Two short shafts in a robot's wrist each join a mitre gear to a spur gear. One design must serve both places.

Distances in mm from the point where the mitre gears' axes cross:
- Mate: straight mitre gear, 16 teeth, module 2.5, 9 mm face, at 90°.
- Bearings 15 × 35 × 11, at 25 to 36 and 55 to 66. A 0.5 mm shim, 21 mm outside, lies before the first. A spacer fills 36 to 55 between their inner rings, and a 1 mm ring lies between the second and the hub.
- Spur gear hub: 67 to 88, bore 14.98, shrunk on over a 5 × 5 × 20 key, with an M6 end screw.
- The shaft goes in with its bearings fitted, toothed end first, through a 44 mm bore.
- 24.5 N·m at peak, reversing, in grease.
- The flanks can't be ground after hardening.
- 800 a year.

A 16-tooth gear of module 2.5 has little room for a bore and keyway, so I cut the teeth on the shaft itself. That also removes one joint from a drive that reverses.

The full head would measure 43.5 mm, which barely passes the 44 mm bore. Its tips are turned down to 42.5, for 0.75 mm a side. Behind it a 21 mm shoulder meets the shim at 24.5, and a 15 mm stem runs through both bearings and the hub. It ends at 87.7, so the end screw clamps the hub.

The keyseat is open at the end. The 12 mm core beside it sees 72 MPa at peak.

The teeth carry 24.5 / 0.0168 = 1460 N, so the steel is 16MnCr5. The piece is turned and its teeth milled. Only the head is case hardened, and the stem is then ground.

A grinding wheel can't leave a square corner between stem and shoulder. The radius left there would hold off the shim, which clears the stem by only 0.05 mm a side. So the stem has a relief groove at the shoulder, 1.5 mm wide and 0.3 mm deep, with 0.3 mm corner radii. At peak the 14.4 mm core left there sees 42 MPa in torsion and, with the teeth's load acting 9.2 mm beyond the groove's far edge, 47 MPa in bending. Together that is 86 MPa, which 16MnCr5 bears even if the notch doubles it.

CAD program (FreeCAD, mm):

```python
"""Cross shaft."""

import math

import FreeCAD as App
import Part
from FreeCAD import Vector

LEAD = 0.5  # lead-in chamfer
BACKLASH = 0.05  # of the module, off each tooth: 0.15 to 0.3 a mesh, since the flanks run as they come from the quench
SHIM_T, SHIMS = 0.5, {15: 21, 17: 24, 20: 28}  # picked from 0.3 to 0.7 to set each bevel pair's backlash; shaft: outside diameter
HUB_L = 21
END_GAP = 0.3  # by which a shaft ends short of its hub
PITCH = {3: 0.5, 4: 0.7, 5: 0.8, 6: 1, 8: 1.25, 10: 1.5, 12: 1.75, 16: 2, 20: 2.5}
KEYS = {14: (5, 5, 3), 15: (5, 5, 3), 20: (6, 6, 3.5), 24: (8, 7, 4), 35: (10, 8, 5)}  # DIN 6885: shaft: width, height, depth in the shaft

SHAFT_D = 15
CROSS_BEARINGS = (25, 55)  # from the apex of the mitre gear that they carry
CROSS_GEAR_Y = 67
SMALL_KEY = 20
RELIEF_W, RELIEF_DEPTH, RELIEF_R = 1.5, 0.3, 0.3  # the groove at the shoulder, where the wheel that grinds the stem runs out, and its corners

# A straight bevel gear of 45 degrees: apex at the origin, stem toward +z, a tooth on +x. Its tips are turned down to `top`.
module, teeth, face, top = 2.5, 16, 9, 42.5
back = 23.5
lean = math.sqrt(0.5)


def polar(r, angle):
    return r * math.cos(math.radians(angle)), r * math.sin(math.radians(angle))


def polygon(corners):
    """Straight edges through points given as radius and z."""
    return Part.makePolygon([Vector(r, 0, z) for r, z in corners]).Edges


def spun(edges):
    """An outline in radius and z, revolved about z."""
    return Part.Face(Part.Wire(edges)).revolve(Vector(0, 0, 0), Vector(0, 0, 1), 360)


def tap_drill(m):
    return round(m - PITCH[m] + 0.001, 1)


def half_tooth(module, teeth, r):
    """Half the angle that an involute tooth of 20 degrees fills at radius r."""
    pitch, pressure = module * teeth / 2, math.radians(20)
    roll = math.acos(min(pitch * math.cos(pressure) / r, 1))
    return math.degrees((math.pi / 2 - BACKLASH) * module / (2 * pitch) + math.tan(pressure) - pressure - math.tan(roll) + roll)


def mitre_gap(module, teeth):
    """The corners of the gap on +x where it crosses the back cone: one flank, from the root outward. Each runs straight to the apex."""
    virtual = teeth / lean
    pitch = module * virtual / 2
    flank = [polar(r, 180 / virtual - half_tooth(module, virtual, r))
             for r in (pitch + k * module for k in (-1.25, -0.65, -0.2, 0.25, 0.7, 1.3))]
    return [Vector(u * lean, v, module * teeth - u * lean) for u, v in flank]


# Radius and z of the blank's outside
pitch = module * teeth / 2
toe = 1 - face * lean / pitch
tip = (pitch + module * lean, pitch - module * lean)
root = (pitch - 1.25 * module * lean, pitch + 1.25 * module * lean)
heel = top / 2 / tip[0]
dish_r, dish_z = root[0] * toe, round(root[1] * toe)
hub = SHIMS[SHAFT_D] / 2
stem = SHAFT_D / 2
shoulder = CROSS_BEARINGS[0] - SHIM_T
end = CROSS_GEAR_Y + HUB_L - END_GAP

# The relief groove, with rounded corners
floor = stem - RELIEF_DEPTH
middle = floor + RELIEF_R * (1 - lean)
low, high = shoulder + RELIEF_R, shoulder + RELIEF_W - RELIEF_R
relief = [
    Part.Arc(Vector(floor + RELIEF_R, 0, shoulder),
             Vector(middle, 0, low - RELIEF_R * lean),
             Vector(floor, 0, low)).toShape(),
    Part.LineSegment(Vector(floor, 0, low), Vector(floor, 0, high)).toShape(),
    Part.Arc(Vector(floor, 0, high),
             Vector(middle, 0, high + RELIEF_R * lean),
             Vector(floor + RELIEF_R, 0, shoulder + RELIEF_W)).toShape(),
]

head = polygon([
    (0, end), (0, dish_z), (dish_r, dish_z),
    (tip[0] * toe, tip[1] * toe), (tip[0] * heel, tip[1] * heel), (top / 2, back),
    (hub, back), (hub, shoulder - LEAD), (hub - LEAD, shoulder), (floor + RELIEF_R, shoulder),
])
shank = polygon([(stem, shoulder + RELIEF_W), (stem, end - LEAD), (stem - LEAD, end), (0, end)])

blank = spun(head + relief + shank)
blank.rotate(Vector(0, 0, 0), Vector(0, 0, 1), 180 / teeth)  # the seam falls in a gap

# The gaps between the teeth
flank = mitre_gap(module, teeth)
section = flank + [Vector(p.x, -p.y, p.z) for p in reversed(flank)]
gap = Part.makeLoft(
    [Part.makePolygon([p * far for p in section + section[:1]]) for far in (0.6, 1.3)], True, True)
gaps = [gap.rotated(Vector(0, 0, 0), Vector(0, 0, 1), (k + 0.5) * 360 / teeth) for k in range(teeth)]
shaft = blank.cut(gaps)

# The seat of a square-ended key, open toward the shaft's end
width, _, depth = KEYS[SHAFT_D]
x, y = stem - depth, width / 2
z0, z1 = end - SMALL_KEY, end + 5
seat = Part.Wire([
    Part.LineSegment(Vector(x, -y, z1), Vector(x, -y, z0)).toShape(),
    Part.Arc(Vector(x, -y, z0), Vector(x, 0, z0 - y), Vector(x, y, z0)).toShape(),
    Part.LineSegment(Vector(x, y, z0), Vector(x, y, z1)).toShape(),
    Part.LineSegment(Vector(x, y, z1), Vector(x, -y, z1)).toShape(),
])
shaft = shaft.cut(Part.Face(seat).extrude(Vector(depth + 1, 0, 0)))

# The tapped hole in the shaft's end
thread, tapped = 6, 14
drill = tap_drill(thread) / 2
deep = tapped + 1.6 * PITCH[thread]
hole = spun(polygon([
    (0, end), (thread / 2, end), (thread / 2, end - tapped), (drill, end - tapped), (drill, end - deep),
    (0, end - deep - drill / math.tan(math.radians(140 / 2))), (0, end),
]))

result = shaft.cut(hole)
Part.show(result)
```
